- Floor and rear wall of a small control box. Everything heavy is mounted on it before the hood goes on.
- Datum: middle of the box's rear lower edge; x forward, y to the left as one looks forward, z up.
- Hood: 110 mm wide and 109 mm high inside, with its front wall at x 98.1. Folded laps bring that to x 97 in the lower front corners. M3 screws enter at both sides (x 7.5, z 91) and in front (y ±47.5, z 8).
- Rear wall: a C14 inlet that snaps into 1 mm sheet; cut-out 47.5 x 27.5 mm, centred on y -23, z 72.
- Floor (x, y): relay, M4, (14.2, 30) and (61.8, 30); supply on M3 posts, (39 and 67, -48 and 0); support bar, M4, (28, -41) and (28, -4); foot, M4, (82, 38); earth stud, M4, (14, -24).
- Mains inside, so it must be earthed. 2,000 a year.

The inlet's snaps decide the thickness: 1 mm. In DC01 that also folds easily and carries these light parts. The blank is laser cut, the tabs are folded, then the rear wall.

The part is an L with four tabs for the hood's screws. Two stand at the sides of the rear wall, 20 mm high, and two rise from the floor's front edge, 12 mm wide. The side tabs leave 0.15 mm to the hood on each side. The front tabs stand at x 97, so the hood's laps are clamped between them and the front wall. Reliefs beside each tab keep the bends from tearing.

A 1 mm sheet holds no useful thread, so the holes fit clinch nuts and posts: 5.4 mm for M4, 4.2 mm for M3, and 4 mm for the earth stud. The part is powder coated, with the earth point, the nut seats and the inlet's edge masked.

The part in OpenSCAD (millimetres):

```openscad
// Chassis. Floor and rear wall of the box, with four tabs for the hood's screws.

$fn = 96;
eps = 0.01;

SIDES = [-1, 1];

SHEET = 1;
BEND_R = 1;
BASE_BAR_X = [32.5, 256];
FOOT_TONGUE_X = -23;
TONGUE_X = BASE_BAR_X[0] - FOOT_TONGUE_X;
TONGUE_BOX_Y = [125, 162];
BOX_AT = [27.5, 166];
BOX_W = 112;
BOX_H = 110;
BOX_TOP = 49;
SLOPE = 57;
SLOPE_L = 92;
BOX_L = BOX_TOP + SLOPE_L * cos(SLOPE);
GAP = 0.25;
RELIEF = 2.5;
BASE_W = BOX_W - 2 * SHEET - 0.3;
BASE_L = BOX_L - SHEET - GAP;
BASE_H = BOX_H - SHEET - GAP;
BASE_CORNER = 2;
TAB_L = 20;
TAB_W = 14;
SIDE_SCREW = [7.5, 91];
FRONT_SCREWS = [for (s = SIDES) [s * 47.5, 8]];
FRONT_TAB_L = 12;
LAP_X = BOX_L - 2 * SHEET - 0.1;  // the lap's inner face, with room for the coat
INLET_AT = [-23, 72];  // [y, z]
INLET_CUT = [47.5, 27.5];  // the panel cut-out of an IEC 60320 C14 inlet with switch
RELAY_AT = [38, 30];
RELAY_PITCH = 47.6;
SUPPLY_AT = [53, -24];
SUPPLY_PITCH = [28, 48];
EARTH_AT = [14, -24];
BOX_FOOT_AT = [82, 38];
CLINCH_3 = 4.2;  // hole
CLINCH_4 = 5.4;
RELAY_SCREWS = [for (s = SIDES) [RELAY_AT[0] + s * RELAY_PITCH / 2, RELAY_AT[1]]];
SUPPLY_POSTS = [for (s = SIDES, t = SIDES)
    [SUPPLY_AT[0] + s * SUPPLY_PITCH[0] / 2, SUPPLY_AT[1] + t * SUPPLY_PITCH[1] / 2]];
BOX_SCREWS = [for (y = TONGUE_BOX_Y) [TONGUE_X - BOX_AT[0], y - BOX_AT[1]]];

bend = SHEET + BEND_R;  // outer radius of a bend
side = BASE_W / 2;

// points of a quarter bend about [bend, bend]
function arc(r, angles) = [for (a = angles) [bend + r * cos(a), bend + r * sin(a)]];

// section of a bent sheet, its outer corner at the origin
module bent_sheet(l, h) {
    polygon(concat(
        [[l, 0]],
        arc(bend, [270:-3.75:180]),
        [[0, h], [SHEET, h]],
        arc(BEND_R, [180:3.75:270]),
        [[l, SHEET]]
    ));
}

module floor_and_wall() {
    w = side - GAP;
    intersection() {
        rotate([90, 0, 0])
            linear_extrude(BASE_W, center = true)
                bent_sheet(BASE_L, BASE_H + eps);
        // width and rounded top corners
        translate([-eps, 0, 0])
            rotate([90, 0, 90])
                linear_extrude(BASE_L + 2 * eps)
                    hull() {
                        for (s = SIDES)
                            translate([s * (w - BASE_CORNER), BASE_H - BASE_CORNER])
                                circle(BASE_CORNER);
                        translate([-w, -eps])
                            square([2 * w, SHEET]);
                    }
    }
}

module side_tabs() {
    translate([0, 0, SIDE_SCREW[1]])
        linear_extrude(TAB_L, center = true)
            for (m = [0, 1])
                mirror([0, m])
                    translate([0, -side])
                        bent_sheet(TAB_W, side + eps);
}

module front_tab() {
    translate([LAP_X, 0, 0])
        rotate([90, 0, 0])
            linear_extrude(FRONT_TAB_L, center = true)
                mirror([1, 0])
                    bent_sheet(RELIEF + eps, TAB_W);
}

difference() {
    union() {
        difference() {
            floor_and_wall();

            // bend reliefs
            for (s = SIDES)
                translate([0, s * side, SIDE_SCREW[1]])
                    cube([4 * SHEET, 2 * RELIEF, TAB_L + RELIEF], center = true);
            for (p = FRONT_SCREWS)
                translate([LAP_X, p[0], 0])
                    cube([2 * RELIEF, FRONT_TAB_L + 2 * RELIEF, 4 * SHEET], center = true);
        }
        side_tabs();
        for (p = FRONT_SCREWS)
            translate([0, p[0], 0])
                front_tab();
    }

    // screw holes in the tabs
    translate([SIDE_SCREW[0], 0, SIDE_SCREW[1]])
        rotate([90, 0, 0])
            cylinder(h = 2 * BASE_W, d = CLINCH_3, center = true);
    for (p = FRONT_SCREWS)
        translate([BOX_L - 4 * SHEET, p[0], p[1]])
            rotate([0, 90, 0])
                cylinder(h = 4 * SHEET, d = CLINCH_3);

    // floor holes
    for (holes = [
        [CLINCH_4, concat(RELAY_SCREWS, BOX_SCREWS, [BOX_FOOT_AT])],
        [CLINCH_3, SUPPLY_POSTS],
        [4, [EARTH_AT]]
    ])
        for (p = holes[1])
            translate([p[0], p[1], -eps])
                cylinder(h = SHEET + 2 * eps, d = holes[0]);

    // inlet
    translate([-eps, INLET_AT[0], INLET_AT[1]])
        rotate([90, 0, 90])
            linear_extrude(SHEET + 2 * eps)
                offset(r = 1) offset(delta = -1)
                    square(INLET_CUT, center = true);
}
```
